This shaft carries a worm wheel and a belt pulley in a door drive. Heights z are in mm from the worm's axis; the pulley is at the top.

- Lower ball bearing: bore 17, z -34.5 to -24.5. Upper: bore 20, z 31.5 to 40.5.
- Worm wheel: bore 20, z -5 to 17, with a 6 × 6 × 20 key to DIN 6885. Below it sit a 1 mm shim and a DIN 471 circlip, 20 × 1.2.
- Lip seal for a 20 mm shaft: z 41.6 to 48.6. It is fitted over the top end.
- Pulley hub: bore 17, z 60 to 85. Its mouth is a cone of 20° a side, opening to 19.92, which seats on the shaft. A 5 mm cross pin sits at z 74.5, in line with the key.
- Belt load at z 73.5: 400 N with 6.8 N m rated; 690 N with 17 N m at peak. 195 rpm, both ways.
- Grease below the seal, dusty air above.
- 20,000 a year.

Bending is worst at the upper bearing: 690 N × 37.5 mm = 26 N m, or 33 MPa on 20 mm. C45 carries that easily, so the bearings and seal set the sizes, not strength.

The shaft is turned from each end and ground between centres, with a 4 mm centre hole in each end. A 22 mm collar from z 17 to 31.5 stops the wheel on one side and the upper bearing on the other. Wheel, bearings, seal and pulley slide on from their own ends.

The seal's track is induction-hardened and ground to 19.92. That is under the bearing's journal, so the bearing passes without scraping it. A 20° cone, 4 mm long, drops from the track to the pulley's seat. It leads the seal's lip on and also stops the pulley. The pin's hole lies in the smaller end, where the lip doesn't rub. Keyway and cross hole are in line and are cut in one set-up.

CAD program (FreeCAD, mm):

```python
"""Output shaft."""

import math
import FreeCAD as App
import Part
from FreeCAD import Vector

LEAD_IN = 0.5
PILOT_PLAY = 0.04  # comes off the pulley's seat
B6003 = (17, 35, 10, 22.8)
B6904 = (20, 37, 9, 25.6)
JOURNAL_FIT = 0.008  # k5 in the inner rings; the outer rings slide into seats of H7
SEAL_CONE = 20
WHEEL_FACE = 10
WHEEL_HUB_L = 22
WHEEL_BORE = 20
KEY_B = 6
KEY_L = 20
KEY_T1 = 3.5
COVER_Z = 42.5
LOW_BEARING_Z = -34.5
TOP_BEARING_Z = COVER_Z - 11
CLIP_20 = (19, 1.2, 1.3)
WHEEL_SHIM = (20.05, 28, 1)
COLLAR_D, WHEEL_SEAT_D, TRACK_D = 22, 19.98, 19.92
WHEEL_Z = -WHEEL_FACE / 2
WHEEL_CLIP_Z = WHEEL_Z - WHEEL_SHIM[2] - CLIP_20[1]
SHAFT_TOP_Z, CENTRE_HOLE_D = 91, 4
PULLEY_Z = 60
PULLEY_BORE = 17
PIN_D = 5
PIN_HEIGHT = 14.5


def lean(height, degrees):
    return abs(height) * math.tan(math.radians(degrees))


def half_section(*corners):
    """Half a section (radius, z), to be revolved about Z."""
    points = [Vector(r, 0, z) for r, z in corners]
    return Part.Face(Part.makePolygon(points + points[:1]))


def ring(bore, outside, length):
    return Part.makeCylinder(outside / 2, length).cut(Part.makeCylinder(bore / 2, length))


def between_centres(profile, d):
    """A shaft's half section with a centre hole in each end."""
    start, end, r = profile[0][1], profile[-1][1], d / 2
    return half_section((0, start + lean(r, 60)), (r, start), *profile, (r, end), (0, end - lean(r, 60)))


def cone_length(large, small):
    """Of the cone that leads a seal's lip from one diameter up to another."""
    return lean((large - small) / 2, 90 - SEAL_CONE)


def slot(x, z, length, width):
    """A face with round ends, upright in the plane at x and centred on z."""
    r = width / 2
    low, high = z - length / 2 + r, z + length / 2 - r
    return Part.Face(Part.Wire([
        Part.LineSegment(Vector(x, r, low), Vector(x, r, high)).toShape(),
        Part.Arc(Vector(x, r, high), Vector(x, 0, high + r), Vector(x, -r, high)).toShape(),
        Part.LineSegment(Vector(x, -r, high), Vector(x, -r, low)).toShape(),
        Part.Arc(Vector(x, -r, low), Vector(x, 0, low - r), Vector(x, r, low)).toShape()]))


def output_shaft_profile():
    """Corners (radius, z) from the lower bearing to the pulley's end; the seal's cone is also the pulley's stop."""
    low, top, seat_r, track, end = (B6003[0] + JOURNAL_FIT) / 2, (B6904[0] + JOURNAL_FIT) / 2, WHEEL_SEAT_D / 2, TRACK_D / 2, (PULLEY_BORE - PILOT_PLAY) / 2
    shoulder, collar, neck = LOW_BEARING_Z + B6003[2], WHEEL_Z + WHEEL_HUB_L, TOP_BEARING_Z + B6904[2]
    return [
        (low - LEAD_IN, LOW_BEARING_Z), (low, LOW_BEARING_Z + LEAD_IN), (low, shoulder), (seat_r - 0.3, shoulder), (seat_r, shoulder + 1), (seat_r, collar),
        (COLLAR_D / 2, collar), (COLLAR_D / 2, TOP_BEARING_Z), (top, TOP_BEARING_Z), (top, neck), (track, neck + 0.5),
        (track, PULLEY_Z), (end, PULLEY_Z + cone_length(2 * track, 2 * end)), (end, SHAFT_TOP_Z - LEAD_IN), (end - LEAD_IN, SHAFT_TOP_Z)]


shaft = between_centres(output_shaft_profile(), CENTRE_HOLE_D).revolve(Vector(0, 0, 0), Vector(0, 0, 1), 360)
shaft = shaft.cut(ring(CLIP_20[0], COLLAR_D, CLIP_20[2]).translated(Vector(0, 0, WHEEL_CLIP_Z)))
keyway = slot(WHEEL_BORE / 2 - KEY_T1, WHEEL_Z + WHEEL_HUB_L / 2, KEY_L, KEY_B).extrude(Vector(KEY_B, 0, 0))
shaft = shaft.cut(keyway)
pin_hole = Part.makeCylinder(PIN_D / 2, COLLAR_D, Vector(-COLLAR_D / 2, 0, PULLEY_Z + PIN_HEIGHT), Vector(1, 0, 0))
shaft = shaft.cut(pin_hole)

result = shaft
Part.show(result)
```
